The rear ball bearing of a motor must slide lengthwise as the shaft warms, inside an aluminium bracket that would wear and would grow away from it. This part goes between the two.
- Datum: axis and the floor of the bracket's bore.
- Bracket bore: 53 JS7, 15.2 mm deep, with a lead-in at its mouth.
- Bearing: 47 mm outside, 14 mm wide, its near face 2.2 mm from the floor.
- A wave washer, 46.6 mm across, lies on the floor and pushes the bearing with 90 N.
- The bearing must slide but not rattle: 0.01 to 0.045 mm of clearance.
- 680 N radial; bracket up to 90 °C.
- It must never turn or creep out. 20,000 a year.

Steel grows with heat as the bearing does, so the sliding clearance stays nearly the same from cold to hot. I turn the liner from C45 tube, bore and outside in one chucking, so that the 3 mm wall is even.

The outside is 53.07 mm, a 0.07 mm press. At 90 °C the aluminium has outgrown the steel by nearly 0.04 mm, and the rest keeps the liner from turning. A chamfer 0.5 mm deep and 1 mm long leads it into the bracket.

Pressing closes the bore a little, so the bore is honed to its final 47.03 h6 afterwards. With the bearing's own tolerance, that leaves 0.014 to 0.041 mm. The liner is 15.2 mm long, flush with the bracket's bore, and guides both the bearing and the wave washer.

CAD program (build123d, mm):

```python
"""Bearing liner.

Origin on the axis, at the mouth of the bracket's bore; z points into the bore, whose floor lies at z = SLEEVE_L.
"""

from functools import cache
from build123d import *

LEAD, EDGE = 0.5, 0.3  # lead-in chamfer, broken edge
HOUSING_AT, HOUSING_L = 16, 109
REAR_BEARING, REAR_BEARING_AT = (20, 47, 14), 110  # 6204, floating
WAVE = (46.6, 39.2, 0.6, 2.2)
SLEEVE_D = 53
SLEEVE_PLAY = 0.03
REAR_BOSS_H = 14
SLEEVE_PRESS = 0.07  # the liner stays tight when the hot bracket outgrows it
BRACKET_AT = HOUSING_AT + HOUSING_L
WAVE_AT = REAR_BEARING_AT + REAR_BEARING[2]
SLEEVE_FLOOR = WAVE_AT + WAVE[3] - BRACKET_AT


def outline(corners, plane=Plane.XY):
    """A sketch through corners (x, y) or (x, y, radius)."""
    with BuildSketch(plane) as sketch:
        with BuildLine():
            Polyline(*[corner[:2] for corner in corners], close=True)
        make_face()
        for x, y, radius in (corner for corner in corners if len(corner) == 3):
            fillet(sketch.vertices().sort_by_distance((x, y, 0))[0], radius)
    return sketch.sketch


def section(corners):
    """Half the section of a round piece, through (diameter, z) or (diameter, z, radius)."""
    return outline([(corner[0] / 2, *corner[1:]) for corner in corners], Plane.XZ)


SLEEVE_L = REAR_BOSS_H + SLEEVE_FLOOR
SLEEVE_OUTSIDE = [(SLEEVE_D + SLEEVE_PRESS - 2 * EDGE, 0), (SLEEVE_D + SLEEVE_PRESS, EDGE), (SLEEVE_D + SLEEVE_PRESS, SLEEVE_L - 2 * LEAD), (SLEEVE_D - 2 * LEAD, SLEEVE_L)]
SLEEVE_INSIDE = [(REAR_BEARING[1] + SLEEVE_PLAY + 2 * LEAD, 0), (REAR_BEARING[1] + SLEEVE_PLAY, LEAD), (REAR_BEARING[1] + SLEEVE_PLAY, SLEEVE_L)]


@cache
def make_bearing_liner():  # pressed into the bracket, not cast in
    with BuildPart() as liner:
        revolve(section([*SLEEVE_OUTSIDE, *SLEEVE_INSIDE[::-1]]), Axis.Z)
    return liner.part


result = make_bearing_liner()
```
